This cap closes the rotor of a small outrunner motor and drives the propeller on top of it. Heights are from the motor's mounting face. A steel ring, 27.9 mm outside and 25.3 mm in the bore, ends at 13.5 mm and must be gripped there. Inside it sit 14 magnets, each spanning 21°, from 6.5 to 12 mm high, which need even spacing. The coils reach 13.5 mm high within a 22 mm circle. The shaft's 5.035 mm seat is pressed in against a 7 mm collar at 14.5 mm, and the propeller's hub rests at 17.5 mm. The cap passes on 0.116 N m, turns at up to 38,600 rpm (no propeller, battery fully charged to 16.8 V), and must let cooling air through. Production is 8,000 a year, for outdoor use.

At this speed the bore, the ring's seat and the propeller's seat must run true to each other, so the bell is turned from 7075-T6 bar, strong enough for the press fits. Milling follows.

A spigot 3.5 mm long enters the steel ring with 0.06 mm of interference. Fourteen pockets, each 21.3° wide, are cut into its lower 2 mm. The fingers left between them space the magnets evenly, with 0.3° of play.

The roof starts at 14.5 mm, 1 mm above the coils. It is 2 mm thick over most of its width and 3 mm at the hub, which gives the shaft's press fit its length. The 5 mm bore is the tight side of that fit.

Nine vents open the shoulder from 10.2 mm radius outward and leave spokes at least 1.5 mm wide. Twelve radial grooves, 0.3 mm deep, in the 11 mm seat grip the propeller's hub.

CAD program (CadQuery, mm):

```python
"""Bell. The rotor's cap: a spigot for the flux ring, with fingers that space the magnets; a serrated seat for the propeller; vents round its shoulder."""

import cadquery as cq

MOTOR_D = 27.9
STATOR_D = 22
MAGNETS = 14
MAGNET_H = 5.5
MAGNET_ARC = 21
MAGNET_Z = 6.5
RING_Z, RING_H, RING_BORE = 6, 7.5, 25.3  # the wall carries the magnets' flux at under 1.7 T
BELL_Z = RING_Z + RING_H
SPIGOT_H, BELL_BORE, ROOF_Z = 3.5, 23.5, 14.5
MAGNET_PLAY = 0.3  # degrees, between the spigot's fingers
GROOVES, GROOVE_R, GROOVE_DEPTH = 12, 3.4, 0.3  # serration of the propeller's seat
BELL_TOP, BELL_EDGE, SEAT_D, SEAT_Z = 16.5, 0.8, 11, 17.5
VENTS, VENT_W, VENT_R, VENT_Z = 9, 6.8, 10.2, 14.2
CUTTER_R = 1.7  # inside corners of the milled windows
RING_PRESS = 0.06
SHAFT_D = 5
LEAD_IN = 0.3


def turned(points, angle=360, plane="XZ"):
    """A round piece, from the (radius, height) points of its half section."""
    return cq.Workplane(plane).polyline(points).close().revolve(angle, (0, 0, 0), (0, 1, 0))


bore, spigot, outer, foot = SHAFT_D / 2, (RING_BORE + RING_PRESS) / 2, MOTOR_D / 2, BELL_Z - SPIGOT_H
pocket = turned([(STATOR_D / 2, foot), (outer, foot), (outer, MAGNET_Z + MAGNET_H), (STATOR_D / 2, MAGNET_Z + MAGNET_H)], MAGNET_ARC + MAGNET_PLAY)
groove = (
    cq.Workplane("YZ")
    .polyline([(0, -GROOVE_DEPTH), (GROOVE_DEPTH, 0), (-GROOVE_DEPTH, 0)])
    .close()
    .extrude(SEAT_D / 2)
    .union(turned([(0, -GROOVE_DEPTH), (GROOVE_DEPTH, 0), (0, 0)], 180, "YZ"))
    .translate((GROOVE_R, 0, SEAT_Z))
)
vents = (
    cq.Workplane("XY", origin=(0, 0, VENT_Z))
    .polarArray(VENT_R + VENT_W / 2, 0, 360, VENTS)
    .rect(VENT_W, VENT_W)
    .extrude(BELL_TOP - VENT_Z)
    .edges("|Z")
    .fillet(CUTTER_R)
)
bell = turned([(bore + LEAD_IN, ROOF_Z), (BELL_BORE / 2, ROOF_Z), (BELL_BORE / 2, foot), (spigot - LEAD_IN, foot), (spigot, foot + LEAD_IN),
               (spigot, BELL_Z), (outer, BELL_Z), (outer, BELL_TOP - BELL_EDGE), (outer - 2 * BELL_EDGE, BELL_TOP), (SEAT_D / 2, BELL_TOP),
               (SEAT_D / 2, SEAT_Z), (bore, SEAT_Z), (bore, ROOF_Z + LEAD_IN)]).cut(vents)
for i in range(MAGNETS):
    bell = bell.cut(pocket.rotate((0, 0, 0), (0, 0, 1), i * 360 / MAGNETS - MAGNET_PLAY / 2))
for i in range(GROOVES):
    bell = bell.cut(groove.rotate((0, 0, 0), (0, 0, 1), i * 360 / GROOVES))

result = bell
```
